This part joins a robot's twisting upper-arm shaft to its elbow. Datum: elbow axis (y) crossing arm axis (z, up to the shoulder).
- Shaft: 45 mm, ends at z 33.1, four M4 threads on a 35 mm circle at 45 degrees. Its bearing's inner ring, at z 46, must be clamped.
- Elbow: 12 mm axle in flanged bearings 12 x 21 x 5; the forearm between them is 60 mm wide.
- A 24 mm gear hub passes along z. Its outer bearing's bridge seats at z 11, on M4 screws at x ±21, y -15.
- Twist stop: 5 mm pin at radius 37, at 65 degrees on right arms and 245 on left, seen from the forearm. Elbow stop: 5 mm pin at z 20, on the -y side. One part serves both arms.
- Two leads with 8 x 2.8 mm plugs pass 18 mm from the arm axis, on the -x side, away from the forearm's bend.
- Cover: 101 mm bore above z 14, 52.5 mm ball radius below; it screws on at both sides, with M3 at x ±9, z 22, and an angle sensor on the -y side, with M3 at x ±12.5, z -12.5.
- Loads: 200 N sideways, 180 mm below the elbow; 9 N m on either axis.

Everything here has to keep its place to two crossing axes, so I mill the fork from one block of 6061. Separate prongs would add joints between the bearings.

The floor is 6.2 mm thick and the prongs 8 x 32 mm, 64 mm apart, which leaves 2 mm beside the forearm. A 200 N side push bends one prong over about 20 mm, and its 36 N m about the elbow pulls on that prong with 470 N; at the screw and pin holes that makes about 26 MPa. The floor takes more, about 70 MPa along its screws, but 6061-T6 holds at least 240 before it yields. Both bearing seats are bored in one pass.

A thin rim, 45.04 mm inside and 49.6 mm outside, slides over the shaft and presses on the bearing ring. The floor stays 0.4 mm off the shaft's end, so the four screws always clamp the ring. Two posts carry the gear bridge. Bosses at both stop positions let one part serve either arm, with a pin pressed into one of them. A 25 mm hole passes the gear hub and a 9 mm hole the plugs.

The model, in build123d:

```python
"""Elbow fork. x and y are as seen from the forearm; z runs down to the hand here, so the brief's heights change sign."""

import math
from collections import namedtuple
from build123d import *

UPPER_ARM = 280
PLAY = 0.04                            # added to the rim's bore, so that it slides over the shaft
TIGHT = 0.01                           # interference of a bearing in its seat (N7); its flange locates it
PIN_TIGHT = 0.02                       # a hardened pin's seat is reamed this much under size
STOP_PIN_D, STOP_PIN_L = 5, 20         # the dowel of every end stop
PITCH = {2.5: 0.45, 3: 0.5, 4: 0.7, 5: 0.8, 6: 1.0, 8: 1.25}
CLEAR = {2.5: 2.9, 3: 3.4, 4: 4.5, 5: 5.5, 6: 6.6}
SINK = {3: 6.8, 4: 9.1, 6: 13.5}       # ISO 10642 countersinks
COUNTERBORE = {3: 6.0, 4: 8.0}
UP, DOWN = (0, 0, 1), (0, 0, -1)
Holes = namedtuple("Holes", "kind d at way depth through head", defaults=(True, 0))


def polar(r, angle, z=0):
    return (r * math.cos(math.radians(angle)), r * math.sin(math.radians(angle)), z)


def circle_of(pcd, count, z, start=0):
    return [polar(pcd / 2, start + k * 360 / count, z) for k in range(count)]


def bearing_seat(bearing):
    return bearing[1] - TIGHT


def pin_seat(d):
    return d - PIN_TIGHT


def tap_drill(d):
    return round(d - PITCH[d] + 0.001, 1 if d > 3 else 2)


def drilled_depth(h):
    """Depth of the full diameter of the drill."""
    return h.depth + (0 if h.through or h.kind == "drill" else 3 * PITCH[h.d] if h.kind == "tap" else 1.5)


def drill(*tables):
    """Cuts rows of Holes into the part that is being built."""
    for h in tables:
        d = CLEAR[h.d] if h.kind in ("sink", "counterbore") else h.d
        line = {"sink": lambda: [(SINK[h.d], -0.01), (SINK[h.d], 0), (d, (SINK[h.d] - d) / 2)],
                "counterbore": lambda: [(COUNTERBORE[h.d], -0.01), (COUNTERBORE[h.d], h.head), (d, h.head)]}.get(h.kind, lambda: [(d, -0.01)])()
        line.append((d, h.depth))
        tip = h.depth
        if not h.through:
            core = tap_drill(h.d) if h.kind == "tap" else d - 0.2 * (h.kind == "ream")
            line += [(core, h.depth), (core, drilled_depth(h))] if core < d else []
            tip = drilled_depth(h) + 0.3 * core
        tool = Solid.revolve(Face(Wire.make_polygon([(x / 2, 0, z) for x, z in [(0, -0.01), *line, (0, tip)]])), 360, Axis.Z)
        with Locations(*[Plane(p, z_dir=h.way).location for p in h.at]):
            add(tool, mode=Mode.SUBTRACT)


def broken(points):
    """Corners (diameter, z[, chamfer]) of a turned outline with their chamfers laid in; ("arc", R) bends the next side."""
    plain, out = [p for p in points if p[0] != "arc"], []
    for p in points:
        if p[0] == "arc" or len(p) == 2:
            out.append(p)
            continue
        k = plain.index(p)
        for q in (plain[k - 1], plain[(k + 1) % len(plain)]):
            f = p[2] / math.hypot((q[0] - p[0]) / 2, q[1] - p[1])
            out.append((p[0] + f * (q[0] - p[0]), p[1] + f * (q[1] - p[1])))
    return out


def section(points):
    """Half section of a turned piece, to be revolved about z."""
    points = broken(points)
    with BuildSketch(Plane.XZ) as half:
        with BuildLine():
            last, radius = points[0], None
            for p in [*points[1:], points[0]]:
                if p[0] == "arc":
                    radius = p[1]
                    continue
                ends = (last[0] / 2, last[1]), (p[0] / 2, p[1])
                RadiusArc(*ends, -radius) if radius else Line(*ends)
                last, radius = p, None
        make_face()
    return half.sketch


def block(x0, x1, y0, y1, z0, z1, mode=Mode.ADD):
    with Locations((min(x0, x1), min(y0, y1), min(z0, z1))):
        Box(abs(x1 - x0), abs(y1 - y0), abs(z1 - z0), align=Align.MIN, mode=mode)


def rod(d, start, way, length):
    return Solid.make_cylinder(d / 2, length, Plane(start, z_dir=way))


SMALL_BEARING = (12, 21, 5)
TWIST_END = 234
TWIST_BEARING = (45, 58, 7)
STOP_R = 37
STOP_ANGLE = 65
STOP_DEEP = 6.5
SHAFT_FOOT = 246.9
FORK_PCD = 35
FORK_GAP = 0.4                         # the fork's rim clamps the inner rings, and its floor stays this far off the shaft's end
FORK_TOP, FORK_BASE, FORK_FLOOR = TWIST_END - UPPER_ARM, SHAFT_FOOT + FORK_GAP - UPPER_ARM, -26.5
PRONG_IN, PRONG_OUT, PRONG_HALF, FORK_HALF, SOCKET_RIM_D = 32, 40, 16, 27, 49.6
MITRE_HUB_D = 24
BRIDGE_Z = -11
BRIDGE_POST = (21, -15)
BRIDGE_POST_D = 10
BRIDGE_POSTS = [(s * BRIDGE_POST[0], BRIDGE_POST[1], BRIDGE_Z) for s in (1, -1)]
STOP_BOSS_D, STOP_BOSSES = 11, [polar(STOP_R, STOP_ANGLE + a, FORK_TOP + 0.5) for a in (0, 180)]     # for the twist stop's pin: right arm, left arm
ELBOW_STOP_R, FORK_WAY_D, FORK_WAY = 20, 9, (-17.9, 0, FORK_BASE)        # the elbow stop: a pin in one prong, between two ears of the forearm
BALL_SCREWS, SENSOR_SCREWS = [(9, -22), (-9, -22)], [(12.5, 12.5), (-12.5, 12.5)]
FORK_HOLES = [Holes("drill", 4.5, circle_of(FORK_PCD, 4, FORK_BASE, 45), UP, FORK_FLOOR - FORK_BASE),
              Holes("drill", FORK_WAY_D, [FORK_WAY], UP, FORK_FLOOR - FORK_BASE),
              Holes("ream", pin_seat(STOP_PIN_D), STOP_BOSSES, UP, STOP_PIN_L - STOP_DEEP, False), Holes("tap", 4, BRIDGE_POSTS, DOWN, 9, False),
              Holes("ream", bearing_seat(SMALL_BEARING), [(0, PRONG_OUT, 0)], (0, -1, 0), 2 * PRONG_OUT),
              Holes("ream", pin_seat(STOP_PIN_D), [(0, -PRONG_OUT, -ELBOW_STOP_R)], (0, 1, 0), PRONG_OUT - PRONG_IN),
              Holes("tap", 3, [(x, PRONG_OUT, z) for x, z in BALL_SCREWS], (0, -1, 0), PRONG_OUT - PRONG_IN),
              Holes("tap", 3, [(x, -PRONG_OUT, z) for x, z in BALL_SCREWS + SENSOR_SCREWS], (0, 1, 0), PRONG_OUT - PRONG_IN)]

with BuildPart() as fork:
    block(-FORK_HALF, FORK_HALF, -PRONG_OUT, PRONG_OUT, FORK_BASE, FORK_FLOOR)
    for s in (1, -1):
        block(-PRONG_HALF, PRONG_HALF, s * PRONG_IN, s * PRONG_OUT, FORK_FLOOR, PRONG_HALF)
    revolve(section([(TWIST_BEARING[0] + PLAY, FORK_TOP, 0.4), (SOCKET_RIM_D, FORK_TOP), (SOCKET_RIM_D, FORK_BASE), (TWIST_BEARING[0] + PLAY, FORK_BASE)]),
            Axis.Z)
    add([rod(STOP_BOSS_D, p, UP, FORK_BASE - p[2]) for p in STOP_BOSSES])
    add([rod(BRIDGE_POST_D, p, DOWN, BRIDGE_Z - FORK_FLOOR) for p in BRIDGE_POSTS])
    add(rod(MITRE_HUB_D + 1, (0, 0, FORK_BASE), UP, FORK_FLOOR - FORK_BASE), mode=Mode.SUBTRACT)
    drill(*FORK_HOLES)

result = fork.part
```
